- Carries the fuel tank in a drone's fuselage and braces the two side frames.
- Datum: main spar line on the centreline; y aft.
- Side frames: inner faces at x ±120, 6 mm thick, each with openings 30.2 mm long and 4.3 mm high at y -80, 90 and 210.
- Walls: a bulkhead ends at y -134; the firewall starts at y 256.
- Tank: 226 mm wide, from y -128 to 152, flat underneath inside 25 mm round edges. Two straps, 20 mm wide, pass round tank and floor at y -25 and 50.
- A cross plate 4 mm thick stands on the floor at y 154 to 158 and keeps the tank from sliding aft.
- Load: 60 N of petrol and 8 N of tank at 3.8 g, so 258 N downward.
- Spilt petrol must reach drains in the belly below.
- 30 a year, at low weight.

Spilt petrol has to pass through and weight has to stay low, so this is a ladder rather than a closed plate. I laser-cut it from 4 mm plywood, which glues well to the frames, and paint it fuel-proof.

Four windows, 168 mm wide with 12 mm corners, leave three cross strips of 37 to 38 mm. Two lie under the straps. The third carries the plate that stops the tank.

Only the first two lie under the tank's flat. If a limp tank spreads 258 N over its 176 mm, the moment is 258 × (240 / 4 - 176 / 8) = 9,800 N mm. The modulus is 76 × 4² / 6 = 203 mm³, so the stress is 48 MPa. The outer grain must run across, and the floor needs a load test.

Tabs 30 mm long enter the side frames and set the floor's height while the glue cures. Notches 7 mm deep and 22 mm long let each strap pass between floor and frame.

The part in CadQuery (millimetres):

```python
"""Tank floor."""

import cadquery as cq

GLUE = 0.2
PLY = 4
THICK_PLY = 6
MID_WALL_Y = -138
FIREWALL_Y = 256
FRAME_X = 120
FLOOR_TABS = (-80, 90, 210)
TAB = 30
TANK = (226, 280, 146)
TANK_STRAP_Y = (-25, 50)
STRAP_W = 20


def both(half):
    return -half, half


def window(x0, x1, y0, y1, radius=12):
    return (
        cq.Workplane("XY")
        .center((x0 + x1) / 2, (y0 + y1) / 2)
        .rect(x1 - x0, y1 - y0)
        .extrude(PLY)
        .edges("|Z")
        .fillet(radius)
    )


front = MID_WALL_Y + PLY + GLUE
floor = (
    cq.Workplane("XY")
    .center(0, (front + FIREWALL_Y) / 2)
    .rect(2 * FRAME_X, FIREWALL_Y - front)
    .extrude(PLY)
)
tabs = (
    cq.Workplane("XY")
    .pushPoints([(0, y) for y in FLOOR_TABS])
    .rect(2 * (FRAME_X + THICK_PLY), TAB)
    .extrude(PLY)
)
straps = (
    cq.Workplane("XY")
    .pushPoints([(x, y) for x in both(FRAME_X) for y in TANK_STRAP_Y])
    .rect(2 * FRAME_X - TANK[0], STRAP_W + 2)
    .extrude(PLY)
)
floor = floor.union(tabs).cut(straps)
for y0, y1 in ((-114, -44), (-6, 31), (69, 135), (172, 240)):
    floor = floor.cut(window(-84, 84, y0, y1))

result = floor
```
